- Carries the upright servo motor of a belt-driven lift, and slides so that the belt can be laid on and tensioned.
- Datum: the motor's axis in its working position. The driven pulley's axis is at y = -135 mm.
- Motor, on top: flange 100 mm square and 10 mm thick, 95 mm pilot 3 mm deep, four M8 x 20 screws from above on a 115 mm circle.
- Machine foot, below: flat steel with M10 threads at x ±62, y ±30. The foot has a window under the motor for shaft and pulley.
- Travel: 8 mm toward the driven pulley, 3 mm away from it.
- A fixed bar stands behind, its face at y = 61. Two M4 screws pass through it at x ±26, 5 mm above the foot, and pull the plate.
- The belt pulls with up to 500 N at peak torque.
- Indoors, 300 a year.

The plate has to be a sled, a motor flange and a nut for the tensioning screws. One flat piece of S235, 152 x 114 x 10 mm, does all three. It is laser-cut, tapped, and zinc plated because its sliding faces cannot be painted.

The M8 x 20 screws pass 10 mm of motor flange, so 10 mm of plate uses the rest of their length, and their tips end flush. The pilot hole is 95.5 mm.

Four slots, 11 mm wide and 22 mm long, give the 11 mm of travel. They are set 2.5 mm off centre toward the rear, since more travel is needed for slackening than for tensioning. Clamped M10 screws then hold the belt's pull.

The rear edge is at y = 57, 4 mm from the bar, so the 3 mm of tensioning fits. The M4 threads are cut into that edge, 11.5 mm deep, and end short of the pilot hole.

CAD program (CadQuery, mm):

```python
"""Motor plate."""

import cadquery as cq

PITCH = {2: 0.4, 2.5: 0.45, 3: 0.5, 4: 0.7, 5: 0.8, 6: 1, 8: 1.25, 10: 1.5, 12: 1.75}  # ISO 261, coarse
CLEAR = {2: 2.4, 2.5: 2.9, 3: 3.4, 4: 4.5, 5: 5.5, 6: 6.6, 8: 9, 10: 11, 12: 13.5}  # ISO 273, medium
MOTOR_PILOT = 95
MOTOR_CIRCLE = 115
MOTOR_PLATE = (152, 114, 10)
MOTOR_SLOTS, SLACKEN, TIGHTEN = (124, 60), 8, 3  # the plate slides so far toward the driven pulley to take the belt, and away to tension it
JACK_SCREWS = (-26, 26)


def tapped(places, d, depth):
    """A blind thread, drilled three pitches deeper."""
    core = round(d - PITCH[d], 2)
    return places.cboreHole(core, d, depth, depth + 3 * PITCH[d])


w, l, t = MOTOR_PLATE
plate = (
    cq.Workplane("XY")
    .box(w, l, t, centered=(True, True, False))
    .edges("|Z")
    .fillet(3)
    .faces(">Z")
    .workplane(origin=(0, 0, t))
    .hole(MOTOR_PILOT + 0.5)
    .faces(">Z")
    .workplane(origin=(0, (SLACKEN - TIGHTEN) / 2, t))
    .rarray(*MOTOR_SLOTS, 2, 2)
    .slot2D(SLACKEN + TIGHTEN + CLEAR[10], CLEAR[10], 90)
    .cutThruAll()
    .faces(">Z")
    .workplane(origin=(0, 0, t))
    .polarArray(MOTOR_CIRCLE / 2, 45, 360, 4)
    .hole(8)
)
jack_screws = (
    plate.faces(">Y")
    .workplane(origin=(0, l / 2, t / 2))
    .pushPoints([(x, 0) for x in JACK_SCREWS])
)
plate = tapped(jack_screws, 4, 11.5)

result = plate
```
